- Rear wall of a robot's two-arm shoulder box.
- Datum: midway between the shafts, x across, z up.
- Shafts at x ±145, each in a 17×30×7 bearing, fitted from the front.
- Gearmotors in front at x ±71.5: spigot 20, M5 on a 42 square.
- Behind, at z 0: pinion bracket, M5 at ±30, 5 mm dowels at ±14.
- Frame uprights: M5 at x ±147.5, z −85 and −40; tops at z −25, to carry the box.
- Neck blocks: M5 at x ±12, z −38 and 50; dowels at x 0, z −50, −26, 38, 62. Ties: M5 at ±142, 82. Light barriers: M3 at ±157.5, 20 and 52.
- A 10 mm pin circles each shaft at 35 radius, inboard, from 45° above level to 47° below; stop it 1.5° beyond, at 67 N m. The pin comes from behind, and its end, with a 1 mm chamfer, lies 1 mm behind the uprights' rear face.
- Side covers at x ±163.5. Front-cover screws are driven from behind at ±125.7, 50.
- 24 a year.

One flat plate can locate everything, so its accuracy lies in the holes. It is laser cut from 10 mm 6061-T6. Bearing seats, spigot holes and dowel holes are then made in one set-up from the inner face, which fixes shaft, motor and bracket to each other.

Ten millimetres gives the 7 mm bearing a 3 mm shoulder to rest on. The plate ends at x ±163, 0.5 inside the covers, with 3 mm of metal outside each bearing.

The arm's stop costs no extra piece: a curved slot, 11 wide, takes the pin. At 67 N m the pin pushes with 67 / 0.035 = 1.9 kN. It reaches 9 mm into the plate, and its chamfer takes 1, so 8 mm bear: 24 MPa on the slot's end.

Dowels pressed in above the uprights' tops carry the box while it is bolted. Bracket and neck dowels slip into holes reamed 5.03, so those pieces go on by hand. Ten-millimetre holes let a driver through to the front cover's screws, and two 80 × 42 windows save weight.

The part in CadQuery (millimetres):

```python
"""Shoulder plate. x runs across, and y up from the floor, with the shafts at y = 1315. z = 0 is its inner face, and z runs rearward."""

import math
import cadquery as cq

SHOULDER_X, SHOULDER_Z = 145, 1315
SWING = (-90, 2)  # an arm's range from level
OVERRUN = 1.5  # degrees between the end of an arm's range and its stop
WALL = 2.5  # of the vacuum-formed front cover
DRAFT = 3
LEAN = math.tan(math.radians(DRAFT))
PANEL_RIM_Y = -62
CHEST_X = 170
TUBE = 25
POST_X, POST_Y, POST_TOP = 147.5, 72.5, 1290
FRAME_Y = POST_Y + TUBE / 2
BOX_SCREW_Z = (1230, 1275)
UNITS = {  # case between its two lugs, and where it stands on its plate
    "Light barrier": ((20, 11, 34), [(x, 1351) for x in (-157.5, 157.5)])}
LUG_OUT = 6
BOX_X, BOX_Z, BOX_T, BOX_SHIM = 163, (1215, 1405), 10, 2
BOX_Y = (-FRAME_Y - BOX_SHIM, FRAME_Y)
DOWEL, REST_DOWEL_X = (5, 20), 139
DOWEL_SLIP_HOLE = 5.03  # the dowels of neck blocks and pinion bracket are pressed into those, and slip into the plates
MODULE = 1.5
PINION_TEETH = 18
WHEEL_TEETH = 80
SECTOR_TEETH = 25
SECTOR_FIRST = 18
STOP_PIN, STOP_R, STOP_SLOT = (10, 28), 35, 11
PINION_X = SHOULDER_X - MODULE * (PINION_TEETH + WHEEL_TEETH) / 2
WORM_BOLTS = 42
BRACKET_BOLTS = 60
BRACKET_DOWELS = 28
SHOULDER_BEARING = (17, 30, 7)
TIE_AT = (142, 1397)
NECK_BLOCK, NECK_BOLTS, NECK_DOWELS, NECK_BLOCK_Z = (45, 40), 24, (8, 32), (1257, 1345)
YOKE_BLOCK_Z = 1365


def both(*half):
    """An outline that is symmetric about its second axis, from its right half."""
    return [*half, *((-p[0], *p[1:]) for p in reversed(half) if p[0])]


def pm(v):
    return -v, v


def grid(wide, long):
    return [(x, y) for x in pm(wide / 2) for y in pm(long / 2)]


def sided(*points):
    return [(side * x, *rest) for x, *rest in points for side in (1, -1)]


LEAD_IN = 0.5
BEARING_PRESS = 0.02
PANEL_SCREW_IN = 40


def unit_lugs(name):
    """The lugs of a unit that stands upright."""
    case, places = UNITS[name]
    return [(x, y + up) for x, y in places for up in pm(case[0] / 2 + LUG_OUT)]


def panel_side(half, y):
    """How far out the inside of a front panel's flange lies at y."""
    return half - WALL - LEAN * (PANEL_RIM_Y - y)


YOKE_BLOCK_AT = sided((panel_side(CHEST_X, BOX_Y[0] - BOX_T), BOX_Y[0] - BOX_T, YOKE_BLOCK_Z))


def block_screws(blocks):
    return [(x - math.copysign(PANEL_SCREW_IN, x), z) for x, _, z in blocks]


WORM_BOLT_AT = sided(*((PINION_X + x, SHOULDER_Z + z) for x, z in grid(WORM_BOLTS, WORM_BOLTS)))
BOX_BOLT_AT = sided(*((POST_X, z) for z in BOX_SCREW_Z))
NECK_BOLT_AT = sided(*((NECK_BOLTS / 2, z + NECK_BLOCK[1] / 2) for z in NECK_BLOCK_Z))
NECK_DOWEL_AT = [(0, z + up) for z in NECK_BLOCK_Z for up in NECK_DOWELS]
REST_DOWEL_AT = sided((REST_DOWEL_X, POST_TOP + DOWEL[0] / 2))
BOX_CLAMP_AT = sided((136, 1252), (PINION_X, 1343))
SECTOR_ENDS = [(SECTOR_FIRST + k - 0.5) * 360 / WHEEL_TEETH for k in (0, SECTOR_TEETH)]
STOP_ANGLE = sum(SECTOR_ENDS) / 2  # of the stop pin, from the arm round under the shoulder

THROUGH_HOLES = [
    (SHOULDER_BEARING[1] - 4, sided((SHOULDER_X, SHOULDER_Z))),
    (5.5, BOX_BOLT_AT + NECK_BOLT_AT + sided(TIE_AT) + WORM_BOLT_AT),
    (3, unit_lugs("Light barrier")),
    (5, sided((BRACKET_BOLTS / 2, SHOULDER_Z))),
    (8, BOX_CLAMP_AT),  # they hold it on the mill
    (10, block_screws(YOKE_BLOCK_AT)),  # for the front cover's screws and their driver
]
REAMED_HOLES = [
    (DOWEL[0], REST_DOWEL_AT),
    (DOWEL_SLIP_HOLE, NECK_DOWEL_AT + sided((BRACKET_DOWELS / 2, SHOULDER_Z))),
    (20, sided((PINION_X, SHOULDER_Z))),
]


def stop_slot():
    """The curved slot at the right shoulder: its ends are the shoulder's stops."""
    beyond = OVERRUN - math.degrees((STOP_SLOT - STOP_PIN[0]) / 2 / STOP_R)
    start = SWING[0] - beyond - STOP_ANGLE
    end = SWING[1] + beyond - STOP_ANGLE
    middle = (start + end) / 2
    inner, outer = STOP_R - STOP_SLOT / 2, STOP_R + STOP_SLOT / 2

    def at(r, angle, on=0):
        a = math.radians(angle)
        return (SHOULDER_X + r * math.cos(a) - on * math.sin(a),
                SHOULDER_Z + r * math.sin(a) + on * math.cos(a))

    return (
        cq.Workplane("XY")
        .moveTo(*at(outer, start))
        .threePointArc(at(outer, middle), at(outer, end))
        .threePointArc(at(STOP_R, end, STOP_SLOT / 2), at(inner, end))
        .threePointArc(at(inner, middle), at(inner, start))
        .threePointArc(at(STOP_R, start, -STOP_SLOT / 2), at(outer, start))
        .close()
        .extrude(BOX_T)
    )


low, top, dip = *BOX_Z, YOKE_BLOCK_Z - 7
outline = both((BOX_X, low), (BOX_X, top), (110, top), (110, dip), (35, dip), (35, NECK_BLOCK_Z[1] + NECK_BLOCK[1]))
windows = (
    cq.Workplane("XY")
    .pushPoints(sided((72, 1258)))
    .rect(80, 42)
    .extrude(BOX_T)
    .edges("|Z")
    .fillet(10)
)
slot = stop_slot()

plate = (
    cq.Workplane("XY")
    .polyline(outline)
    .close()
    .extrude(BOX_T)
    .edges("|Z")
    .fillet(6)
    .cut(windows)
    .cut(slot)
    .cut(slot.mirror("YZ"))
)

# All holes are drilled from the inner face; they lie symmetric about x = 0
inner_face = cq.Workplane(cq.Plane(origin=(0, 0, 0), xDir=(-1, 0, 0), normal=(0, 0, -1)))

for d, points in THROUGH_HOLES:
    plate = plate.copyWorkplane(inner_face).pushPoints(points).hole(d)

for d, points in REAMED_HOLES:
    plate = plate.copyWorkplane(inner_face).pushPoints(points).cskHole(d, d + 2 * LEAD_IN, 90)

# Bearing seats
seat = SHOULDER_BEARING[1] - BEARING_PRESS
plate = (
    plate.copyWorkplane(inner_face)
    .pushPoints(sided((SHOULDER_X, SHOULDER_Z)))
    .cskHole(seat, seat + 2 * LEAD_IN, 90, depth=SHOULDER_BEARING[2])
)

result = plate
```
